Eight guide blocks are bolted to the carriage of our glass manipulator, and each needs a true seat on a plate that isn't true. The plate is 19 mm thick, is welded up with ribs and cheeks, and ends up straight to within 0.5 mm. It is too big for our milling machine.

A block's steel body is 97 mm long and 86 mm wide. It has four M10 threads, 17 mm deep, on a 60 mm square about its centre. M10x40 screws come through the carriage plate from the other side. The block pulls or pushes with up to 15 kN. Your part sits between plate and block and is welded to the plate. At 12 machines a year that makes 96.

Grinding eight small raised faces is far less work than truing a whole carriage plate, so each block gets its own pad. It is laser-cut from 9.5 mm S355 plate. On the finished weldment 0.5 mm is ground off, which covers the plate's remaining error and leaves 9 mm.

At 110 x 96 mm the pad reaches 5 to 6.5 mm past the block all round, so the block's whole face is supported. The corners are rounded to 6 mm.

Four 11 mm holes on the 60 mm square pass the M10 screws. Through 19 mm of plate and 9 mm of pad, a 40 mm screw still has 12 mm in the block's 17 mm thread, so it holds without bottoming.

CAD program (CadQuery, mm):

```python
"""Block pad."""

import cadquery as cq

CLEAR = {3: 3.4, 4: 4.5, 5: 5.5, 6: 6.6, 8: 9, 10: 11, 12: 13.5, 16: 17.5}

T10 = 9.53
SEAT_STOCK = 0.5
PAD_T = T10 - SEAT_STOCK
BLOCK_W = 86
BLOCK_BOLTS = 30

result = (
    cq.Workplane("XY")
    .box(110, BLOCK_W + 10, PAD_T, centered=(True, True, False))
    .edges("|Z")
    .fillet(6)
    .faces(">Z")
    .workplane(origin=(0, 0, PAD_T))
    .rarray(2 * BLOCK_BOLTS, 2 * BLOCK_BOLTS, 2, 2)
    .hole(CLEAR[10])
)
```
